A foot pedal on a caster fork must lock the wheel and its swivel in one tread, and stay locked. From the pivot, the axle of a 175 mm wheel lies 91 mm aft and 86.5 mm below. A 0.5 mm spring leaf hangs 1 mm off the tyre, and has to be pressed 2.5 mm into it by an M6 bolt with a ball head of 6 mm radius. The pivot is an 8.2 mm journal between shoulders 20.9 mm apart, which also hold a wave washer. An 8 mm fixed pin, 7.2 mm forward and 15.4 mm below, is there to stop the motion. A spring pawl 20 mm wide lies on top, 8.5 mm above the pivot. Feet tread with up to 500 N; 200 a year.

Pedal, pawl seat and pressing arm are one lever, laser-cut from 6061-T6 plate that is milled to 20 ±0.1 mm. The thickness gives the pawl its full width and leaves 0.9 mm for the washer. Plate as rolled can be 0.5 mm too thick, and the 0.4 mm then left is less than the washer's own 0.5 mm sheet. The 8.3 mm pivot bore is drilled and reamed, as a laser's cut through 20 mm can taper by more than the 0.1 mm of play.

The lever turns 35°. At the end the ball stands 6° past the line from pivot to axle, so the tyre's own push keeps the brake on. The one pin stops both ends: the arm's flank lies on it when off, the pedal's sole when on.

The arm ends 28.8 mm from the pivot in an M6 thread 16 mm deep, so the bolt can be reset as the tyre wears. Two M4 threads hold the pawl.

The pedal reaches 42 mm and thickens from 6.5 to 13 mm towards the pivot. At the M4 holes 500 N × 29 mm / 340 mm³ gives 43 MPa.

CAD program (CadQuery, mm):

```python
"""Front brake cam. Pedal, pawl seat and arm. Trodden down, the bolt in the arm stands past centre and holds the shoe in the tyre. end: 0 in front, 1 behind."""

from math import atan2, cos, degrees, hypot, radians, sin, sqrt, tan
import cadquery as cq


def polar(r, angle, centre=(0, 0)):
    return centre[0] + r * cos(radians(angle)), centre[1] + r * sin(radians(angle))


def plus(a, b):
    return tuple(p + q for p, q in zip(a, b))


def minus(a, b):
    return tuple(p - q for p, q in zip(a, b))


def turned(p, angle):
    return polar(hypot(*p), degrees(atan2(p[1], p[0])) + angle)


SIDES = (1, -1)
WELD_PLAY = 0.1  # a turned piece in the hole that it is welded into
WHEEL_D = 175
REAR_WHEEL_D = 150
TRAIL = 45
BRAKE_PIVOT, BRAKE_T, BRAKE_THROW, BRAKE_PAST, BRAKE_BITE, PEDALS = (-46, 174), 20, 35, 6, 2.5, (42, 55)  # pedals in front and behind
BRAKE_STOP_AT, BRAKE_STOP_D, BRAKE_HUB_R = polar(17, -115), 8, 7.3  # from the pivot
SETTING_HEX = (10, 3)
SETTING_R = 6
SETTING_OUT = 6
SETTING_TAP = 16
PAWL_SEAT = 8.5
PAWL_ROOT = -8
PAWL_SCREWS = (-13, 11)
WAVE_GAP = 0.9  # that a wave washer presses in
BRAKE_SHIFT = WAVE_GAP / 2  # of the cam, from the middle of the fork
BRAKE_HUB = 8.3
SHOE_T = 0.5
BRAKED_DS = (WHEEL_D, REAR_WHEEL_D)
TO_AXLES = [minus((TRAIL, d / 2), BRAKE_PIVOT) for d in BRAKED_DS]
AXLE_ANGLES = [degrees(atan2(z, y)) for y, z in TO_AXLES]


def blind_thread(plane, d, core, tap, room):
    """The room of a tapped hole and its pilot, from the plane's origin along its y."""
    return (
        cq.Workplane(plane)
        .polyline([(0, 0), (d / 2, 0), (d / 2, tap), (core / 2, tap), (core / 2, tap + room), (0, tap + room + 0.3 * core)])
        .close()
        .revolve(360, (0, 0, 0), (0, 1, 0))
    )


def cam_arm_length(end):
    """From the pivot to the seat of the setting bolt's nut."""
    far, near = hypot(*TO_AXLES[end]), BRAKED_DS[end] / 2 - BRAKE_BITE + SHOE_T + SETTING_R
    ball = far * cos(radians(BRAKE_PAST)) - sqrt(near ** 2 - (far * sin(radians(BRAKE_PAST))) ** 2)
    return round(ball + SETTING_R - SETTING_CAP - SETTING_HEX[1] - SETTING_OUT, 1)


SETTING_CAP = SETTING_R - sqrt(SETTING_R ** 2 - (SETTING_HEX[0] / 2 - 0.1) ** 2)
CAM_ANGLES = [angle + BRAKE_PAST - BRAKE_THROW for angle in AXLE_ANGLES]
PAWL_POINTS = [(PAWL_SCREWS[0], s * PAWL_SCREWS[1] / 2) for s in SIDES]
end = 0

angle, long, r, stop = CAM_ANGLES[end], cam_arm_length(end), BRAKE_HUB_R, (BRAKE_STOP_D - WELD_PLAY) / 2
flank, (heel, sole) = turned(BRAKE_STOP_AT, -angle)[1] + stop, plus(turned(BRAKE_STOP_AT, -BRAKE_THROW), (0, stop))
throat = (sole - flank * cos(radians(angle))) / sin(radians(angle))
arm = [(*turned(c[:2], angle), c[2]) for c in ((throat, flank, 2), (long, flank, 1), (long, r, 1))]
hub = (r * tan(radians(-angle / 2)), r, r - 0.5)
corners = [(-PEDALS[end], PAWL_SEAT, 3), (-PEDALS[end], PAWL_SEAT - 6.5, 3), (heel - 6, sole, 6), *arm, hub, (PAWL_ROOT + 1, r), (PAWL_ROOT, PAWL_SEAT)]

cam = (
    cq.Workplane("XY")
    .workplane(offset=-BRAKE_T / 2)
    .polyline([c[:2] for c in corners])
    .close()
    .extrude(BRAKE_T)
)
for x, y, radius in (c for c in corners if len(c) > 2):
    cam = cam.edges("|Z").edges(cq.selectors.NearestToPointSelector((x, y, 0))).fillet(radius)

cam = cam.cut(cq.Workplane("XY").workplane(offset=-BRAKE_T).circle(BRAKE_HUB / 2).extrude(2 * BRAKE_T))
pawl_holes = (
    cq.Workplane("ZX")
    .workplane(offset=sole - 1)
    .pushPoints([(z - BRAKE_SHIFT, y) for y, z in PAWL_POINTS])
    .circle(4 / 2)
    .extrude(PAWL_SEAT - sole + 1)
)
cam = cam.cut(pawl_holes)

arm_end = cq.Plane(origin=(*polar(long, angle), 0), xDir=(*polar(1, angle + 90), 0), normal=(0, 0, 1))
cam = cam.cut(blind_thread(arm_end, 6, 5, SETTING_TAP, 2))

result = cam
```
